This pipe takes water from the top of a water cannon's pan joint and turns it sideways. Its datum is the centre of the joint's top face, axis vertical.

- Bore 60 mm, pond water at 10 bar, tested at 15.
- Below: a housing with an 80 mm recess, four M6 threads on a 102 mm circle and a 6 mm dowel. From a reference line the screws lie at ±70° and ±150°, the dowel at 180°. The pipe leaves 12.2° anticlockwise of that line, seen from above.
- A turning 68 mm nose stands 6.5 mm proud of the face and is sealed here by a 68 × 3.55 O-ring.
- Outlet: centre 76.8 mm up and 60.3 mm out, facing 76.7° from vertical. The next pipe has a 2 mm long, 80 mm spigot, a 74 × 2.65 O-ring and the same hole pattern. Its reference line leans 43° clockwise from upright, seen from outside.
- Bending at the lower face: 190 N m.
- 1,500 a year.

A curved waterway with a flange at each end is a casting. At 1,500 a year a permanent mould pays, so it is gravity die cast in A356 with a core for the bore, then primed and painted against pond water. The mould parts in the plane of the bend, and the flanges' backs slope away from it.

A straight 5 mm wall sees 1.5 × 30 / 5 = 9 MPa at test pressure and 190 N m / 15,500 mm³ = 12 MPa in bending. The bend's radius is 45 mm, so tight that the pressure stresses the wall on its inside over twice as high. With the wall's mean radius of 32.5 mm it is 1.5 × 32.5 / 5 × (2 × 45 − 32.5) / (2 × (45 − 32.5)) = 22 MPa. Bending also flattens the bend: with h = 5 × 45 / 32.5² = 0.21 and a flange at each end, its stress rises about 1.8 / ∛h = 3 times, to 36 MPa. Even both together, 58 MPa, A356 still bears.

The lower flange is 8 mm thick with milled washer seats. Its spigot centres it in the housing, and the O-ring groove is cut in the flange itself, so the seal comes away with the pipe.

The upper flange is 14 mm thick because it holds the M6 threads. Its recess is 4.1 mm deep; the 2 mm spigot leaves 2.1 mm, which squeezes the 2.65 mm cord by a fifth.

The model, in FreeCAD:

```python
"""Riser. The origin is the centre of the lower joint's face; x points up, and the pipe bends toward y."""

import math
import FreeCAD as App
import Part
from FreeCAD import Vector


def sin(degrees):
    return math.sin(math.radians(degrees))


def cos(degrees):
    return math.cos(math.radians(degrees))


def tan(degrees):
    return math.tan(math.radians(degrees))


def polar(radius, angle, centre=(0, 0)):
    return centre[0] + radius * cos(angle), centre[1] + radius * sin(angle)


TILT_X, TILT_Z = 92, 274
BORE = 60  # the waterway
EDGE = 0.5  # lead-in chamfers
SLIP = 0.05  # play of a pilot, taken off the spigot
PITCH = {3: 0.5, 4: 0.7, 5: 0.8, 6: 1, 8: 1.25, 10: 1.5}
CLEAR = {3: 3.4, 4: 4.5, 5: 5.5, 6: 6.6}
NECK_TOP = 25.5
PAN_FACE = NECK_TOP + 1
TILT_FACE = 54
HOUSING_END = 82
WATER_AT = -0.5
WATER_GROOVE = (74.2, 4)
NOSE_BORE = 68.3
NOSE_ROOM = 7
PIPE_D, PIPE_BEND, RETURN_LEAD, CLIMB, JOINT_AT = 70, 45, 5, 18, 62
JOINT_D, JOINT_T, TAPPED_T, JOINT_TRIM = 116, 8, 14, 47
JOINT_CIRCLE, JOINT_SCREWS = 102, (70, 150, -150, -70)  # from the joint's reference line
JOINT_PILOT, JOINT_SPIGOT, JOINT_SOCKET, SEAT_D, SEAT_CUTTER = 80, 2, 4.1, 13, (50, 4)
DOWEL_D, DOWEL_L, DOWEL_ANGLE = 6, 10, 180  # clocks each joint and takes the jet's twist
UP = Vector(0, 0, 1)


def frame(origin, x_dir, z_dir):
    return App.Placement(origin, App.Rotation(x_dir, z_dir.cross(x_dir), z_dir, "ZXY"))


def pos(x, y, z=0):
    return App.Placement(Vector(x, y, z), App.Rotation())


def turn(angle, z=0):
    return App.Placement(Vector(0, 0, z), App.Rotation(UP, angle))


def z_dir(face):
    return face.Rotation.multVec(UP)


def spin(outside, at):
    """Revolves the profile (diameter, z), with z rising, about the placement's z axis."""
    corners = [Vector(d / 2, 0, z) for d, z in outside]
    if outside[-1][0]:
        corners.append(Vector(0, 0, outside[-1][1]))
    corners += [Vector(0, 0, outside[0][1]), corners[0]]
    solid = Part.Face(Part.makePolygon(corners)).revolve(Vector(0, 0, 0), UP, 360)
    return solid.transformed(at.toMatrix())


def groove(land, size, at):
    return [(land, at), (size[0], at), (size[0], at + size[1]), (land, at + size[1])]


def drill(at, along, d, depth, thread=0, thread_depth=0, flat=False):
    """The cutter of a hole; threads are plain, at their major diameter."""
    shape = [(thread, -1), (thread, thread_depth), (d, thread_depth)] if thread else [(d, -1)]
    shape.append((d, depth))
    if not flat:
        shape.append((0, depth + d / 2 / tan(59)))
    return spin(shape, App.Placement(at, App.Rotation(UP, along)))


def tapped(at, along, size, deep):
    step = PITCH[size]
    return drill(at, along, round(size - step, 1), deep + 2 * step, size, deep)


PAN = frame(Vector(0, 0, PAN_FACE), Vector(-1, 0, 0), UP)
LOOP_OUT = TILT_FACE + HOUSING_END + RETURN_LEAD + PIPE_BEND * sin(CLIMB)
LOOP_DROP = PIPE_BEND * (1 + cos(CLIMB)) + LOOP_OUT * tan(CLIMB)
KNEE = Vector(0, 0, TILT_Z - math.sqrt(LOOP_DROP**2 - TILT_X**2))
LOOP_DOWN = (KNEE - Vector(TILT_X, 0, TILT_Z)).normalize()
LEG = Vector(0, -cos(CLIMB), 0) - LOOP_DOWN * sin(CLIMB)
RISER_ANGLE = math.degrees(LEG.getAngle(UP))
RETURN = frame(Vector(TILT_X, -TILT_FACE - HOUSING_END, TILT_Z), Vector(0, -1, 0), Vector(0, -1, 0).cross(LOOP_DOWN))
RISER = frame(Vector(0, 0, PAN_FACE + HOUSING_END), UP, UP.cross(LEG))
RISER_RUN = PIPE_BEND * tan(RISER_ANGLE / 2)
RISER_PIPE = (KNEE.z - RISER.Base.z - RISER_RUN, PIPE_BEND, RISER_ANGLE, JOINT_AT - RISER_RUN)  # lead, bend radius, angle, tail
RETURN_PIPE = (RETURN_LEAD, PIPE_BEND, 180 - CLIMB, LOOP_OUT / cos(CLIMB) - JOINT_AT)


def pipe_ends(lead, radius, angle, tail):
    """Placements at both ends of a bent pipe: z into the pipe, x toward the inside of the bend."""
    end = polar(tail, angle, polar(radius, angle - 90, (lead, radius)))
    first = frame(Vector(0, 0, 0), Vector(0, 1, 0), Vector(1, 0, 0))
    last = frame(Vector(*end, 0), Vector(*polar(1, angle + 90), 0), Vector(*polar(-1, angle), 0))
    return first, last


def pipe(d, lead, radius, angle, tail, past=0):
    """A solid that leaves the origin along x and bends toward y."""
    first, last = pipe_ends(lead, radius, angle, tail)
    section = Part.Face(Part.Wire(Part.makeCircle(d / 2)))
    section = section.transformed((first * turn(130, lead)).toMatrix())
    bend = section.revolve(Vector(lead, radius, 0), UP, angle)
    legs = []
    for end, length in ((first, lead), (last, tail)):
        leg = Part.makeCylinder(d / 2, length + past, Vector(0, 0, -past))
        legs.append(leg.transformed((end * turn(130)).toMatrix()))
    return bend.multiFuse(legs).removeSplitter()


def joint_screws(face):
    return [face * pos(*polar(JOINT_CIRCLE / 2, a)) for a in JOINT_SCREWS]


def joint_dowel(face):
    return face * pos(*polar(JOINT_CIRCLE / 2, DOWEL_ANGLE))


def dowel_hole(face, way):
    """The dowel is pressed in below the joint (way -1), and slips in above it."""
    return drill(joint_dowel(face).Base, z_dir(face) * way, DOWEL_D + 2 * SLIP * (way > 0), DOWEL_L / 2 + 0.5)


HOUSING_JOINT = turn(90, HOUSING_END)
PAN_JOINT = PAN * HOUSING_JOINT
MIDDLE_JOINT = RETURN * pipe_ends(*RETURN_PIPE)[1]


def joint_flange(face, thick, trim=JOINT_TRIM):
    """A pipe flange, cut back to trim on the inside of the bend; its back slopes both ways from the parting."""
    edge, ridge, half = thick + 0.2, thick + 1.5, JOINT_D / 2 + 1
    seam = turn(110).toMatrix()
    flange = Part.makeCylinder(JOINT_D / 2, ridge + 1).transformed(seam)
    corners = [(-half, 0), (half, 0), (half, edge), (0, ridge), (-half, edge), (-half, 0)]
    profile = Part.Face(Part.makePolygon([Vector(-half, y, z) for y, z in corners]))
    flange = flange.common(profile.extrude(Vector(2 * half, 0, 0)))
    collar = Part.makeCone((PIPE_D + 8) / 2, (PIPE_D - 1) / 2, 4.5, Vector(0, 0, thick))
    flange = flange.fuse(collar.transformed(seam)).removeSplitter()
    if trim:
        centre = Vector(trim - JOINT_D, 0, -2 * thick)
        flange = flange.common(Part.makeCylinder(JOINT_D, 4 * thick, centre).rotated(centre, UP, 180))
    return flange.transformed(face.toMatrix())


def joint_spigot(face):
    d = JOINT_PILOT - 2 * SLIP
    return spin([(d - 2 * EDGE, -JOINT_SPIGOT), (d, EDGE - JOINT_SPIGOT), (d, 1)], face)


NOSE_SEAT = [
    (NOSE_BORE + 2 * EDGE, -JOINT_SPIGOT),
    (NOSE_BORE, EDGE - JOINT_SPIGOT),
    *groove(NOSE_BORE, WATER_GROOVE, WATER_AT),
    (NOSE_BORE, NOSE_ROOM),
]  # the seal comes off with the pipe


def joint_holes(joint):
    """Clearance holes with the dowel's, and the washers' seats, which are milled in from the rim."""
    axis = z_dir(joint)
    seats = [joint * pos(*polar((JOINT_CIRCLE - SEAT_D + SEAT_CUTTER[0]) / 2, a), JOINT_T + SEAT_CUTTER[1] - 1) for a in JOINT_SCREWS]
    holes = [drill(p.Base, axis, CLEAR[6], JOINT_T + 2) for p in joint_screws(joint)]
    holes.append(dowel_hole(joint, 1))
    return holes, [drill(p.Base, axis * -1, SEAT_CUTTER[0], SEAT_CUTTER[1] - 1, flat=True) for p in seats]


RISER_ENDS = pipe_ends(*RISER_PIPE)
RISER_HOLES, RISER_SEATS = joint_holes(RISER.inverse() * PAN_JOINT)
RISER_TOP = RISER.inverse() * MIDDLE_JOINT
RISER_TAPS = [tapped(p.Base, z_dir(RISER_ENDS[1]), 6, TAPPED_T + 3) for p in joint_screws(RISER_TOP)]
RISER_TAPS.append(dowel_hole(RISER_TOP, -1))

riser = pipe(PIPE_D, *RISER_PIPE)
riser = riser.fuse(joint_flange(RISER_ENDS[0], JOINT_T))
riser = riser.fuse(joint_flange(RISER_ENDS[1], TAPPED_T, None))
riser = riser.fuse(joint_spigot(RISER_ENDS[0])).removeSplitter()
riser = riser.cut(pipe(BORE, *RISER_PIPE, past=5))
riser = riser.cut(spin(NOSE_SEAT, RISER_ENDS[0]))
riser = riser.cut(spin([(JOINT_PILOT + 2 * EDGE, 0), (JOINT_PILOT, EDGE), (JOINT_PILOT, JOINT_SOCKET)], RISER_ENDS[1]))
for hole in RISER_HOLES + RISER_SEATS + RISER_TAPS:
    riser = riser.cut(hole)

result = riser.removeSplitter()
Part.show(result)
```
